This is the lid of the control box in our survey boat, 150 a year. It closes the box on a flat rubber gasket and carries two radio modules on its underside.

Datum is the box's centre. The milled aluminium box is 140 × 200 mm outside with 8.5 mm corners and 6 mm walls. Its eight M3 threads are at (±50, ±97) and (±67, ±65). The modules, 70 and 90 g, are centred at x ±31, each with four M3 threads on 46 × 66 mm, and screwed on from above, with a rubber sealing washer under each head, as these holes lie inside the gasket. Together they give off up to 10 W, which has to leave through the lid, since the box is shut. The cabin is damp, and plugs stand close round the box's sides, so keep to its outline.

Heat settles the material. The lid's top is 0.028 m²; at 10 W/m²K, 10 W raise it by about 36 K if the box's walls don't help. A plastic lid would add its own resistance on top, so I use aluminium, with the modules' cases flat against it.

A folded rim would stiffen it, but it would stand out among the plugs, and the gasket wants a plain face. So it is a flat 2 mm plate of 5052, cut on the laser to the box's own outline and anodised.

Twenty-four holes of 3.4 mm go in with the same cut: sixteen for the box, eight for the modules. The 0.2 mm of play round each M3 screw takes up the tolerances. The box's eight threads alone would leave stretches of 130 mm between screws along the sides, and the lid wouldn't hold the gasket shut there. Squeezed from 1.5 to 1.25 mm on the 6 mm wall, rubber of 3 MPa pushes back with 3 N/mm, and a 50 mm strip of the plate, held at both screws, would bow by about 1 mm over those 130 mm and by 0.3 mm over the 100 mm at the ends. So the lid has holes for eight more M3 screws, at (±67, ±22) and (±17, ±97). No stretch is then over 44 mm, and the bow stays under 0.02 mm. The longest is in the middle of the sides, and that is where I would check the gasket first. At the same eight places I ask the box's designer for M3 threads, as deep as the first eight, and the gasket's designer for 3.4 mm holes.

The part in build123d (millimetres):

```python
"""Control lid."""

from build123d import *

CLEAR = {3: 3.4, 4: 4.5, 6: 6.6}
BOX = (140, 200, 42)
BOX_R = 8.5
BOX_LID_T = 2
# No two neighbours are over 44 mm apart, so the plate keeps the gasket squeezed between them
BOX_LID_SCREWS = [(a * x, b * y) for x, y in ((50, 97), (67, 65), (67, 22), (17, 97)) for a in (-1, 1) for b in (-1, 1)]
MODULE_X = 31
MODULE_HOLES = (46, 66)
SIDES = (-1, 1)


def corners_of(length, width, z=0.0):
    return [Pos(a * length / 2, b * width / 2, z) for a in SIDES for b in SIDES]


def each(places, within):
    return [place * inner for place in places for inner in within]


MODULES = [Pos(side * MODULE_X, 0) for side in SIDES]

with BuildPart() as lid:
    with BuildSketch():
        RectangleRounded(*BOX[:2], BOX_R)
        with Locations(*BOX_LID_SCREWS, *each(MODULES, corners_of(*MODULE_HOLES))):
            Circle(CLEAR[3] / 2, mode=Mode.SUBTRACT)
    extrude(amount=BOX_LID_T)

result = lid.part
```
